Along each side of a mobile robot runs a recessed slot with a strip of LEDs that shows its status. Design what covers the strip and spreads its light, so that people see an even band from the aisle.

Heights are from the slot's lower ledge, depths from its back wall. The slot is 40 mm high and 39 deep. The strip is 662 mm long, 10 high and 2 thick, stuck to the back wall at 7 to 17 mm height. At each end of the band sits a latch with a 26 mm head; the latches' centres are 704 mm apart, level with the slot's middle.

A safety scanner looks along the slot at 20 mm height. Your part may stand out 6 mm at most there. Below 12 mm height it may come out 15. Expect dust, wiping and the odd knock. Quantity: 1,000 a year.

The section stays the same from end to end, so I extrude it in opal polycarbonate and saw it to length. Polycarbonate stands knocks and wiping, and the opal grade spreads the light; a clear one would show each LED. The length is 670 mm: it covers the strip by 4 mm at each end, and clears each latch head by 4.

The scanner shapes the section. The hollow bulges 12 mm out at the bottom, below the scanner's line, which gives the LEDs distance to blend. Above about 10 mm height the front slopes back to the wall. At 20 mm it stands out 4.7 mm, and 5.2 on adhesive tape 0.5 mm thick, within the 6 allowed.

The walls are about 2 mm throughout, so that the profile cools evenly and the band looks equally bright. Above the hollow a flat flange 14 mm high lies on the back wall and gives adhesive tape its width. The whole profile runs from 2.5 to 37 mm height, so it goes into the slot with play above and below. Outer corners are rounded to 2 and 3 mm for wiping.

Sawing leaves the hollow open at both ends, and with tape on the flange alone the lower lip would stand 0.5 mm off the wall; dust would get in at both places. So I glue a plug of white closed-cell foam into each end, flush with the cut. It is 3 mm long, which leaves 1 mm of play to the strip, and stands out 1 mm behind the profile, so that it bridges the tape's 0.5 mm and is squeezed by as much again. The lower lip gets a line of the same tape, 2 mm wide like the lip itself, along its whole length.

The part in build123d (millimetres):

```python
"""Side diffuser.

z is the height above the floor: the slot's lower ledge, from which the brief counts, lies at z = 180. y runs outward from the slot's back wall, and x along the band from its middle.
"""

import math
from build123d import *

LEDGE_Z = 180
BAND_Z = 220
BAND_LENGTH = {"side": 670, "front": 304, "rear": 340}


def outline(*points):
    """Face inside a closed line of points; a third number rounds that corner."""
    corners = []
    for k, point in enumerate(points):
        here = Vector(*point[:2])
        if len(point) < 3:
            corners.append([here])
            continue
        back, on = ((Vector(*points[j % len(points)][:2]) - here).normalized() for j in (k - 1, k + 1))
        half = math.acos(back.dot(on)) / 2
        leg, crown = point[2] / math.tan(half), point[2] / math.sin(half) - point[2]
        corners.append([here + back * leg, here + (back + on).normalized() * crown, here + on * leg])
    edges = []
    for corner, following in zip(corners, corners[1:] + corners[:1]):
        if len(corner) == 3:
            edges.append(Edge.make_three_point_arc(*corner))
        if (following[0] - corner[-1]).length > 1e-6:
            edges.append(Edge.make_line(corner[-1], following[0]))
    face = Face(Wire(edges))
    return face if face.normal_at().Z > 0 else -face


def diffuser_profile():
    """Section of a status band, outward from the slot's back wall; the LED strip lies in its hollow."""
    low = LEDGE_Z + 2.5
    return [(0, low), (12, low, 2), (12, low + 8, 3), (2, low + 21, 3), (2, BAND_Z - 3), (0, BAND_Z - 3), (0, low + 20.5), (10, low + 7.3, 1), (10, low + 2, 0.5), (0, low + 2)]


kind = "side"

with BuildPart() as band:
    with BuildSketch(Plane.YZ):
        add(outline(*diffuser_profile()))
    extrude(amount=BAND_LENGTH[kind] / 2, both=True)  # a foam plug closes each end; plugs and tape are not drawn

result = band.part
```
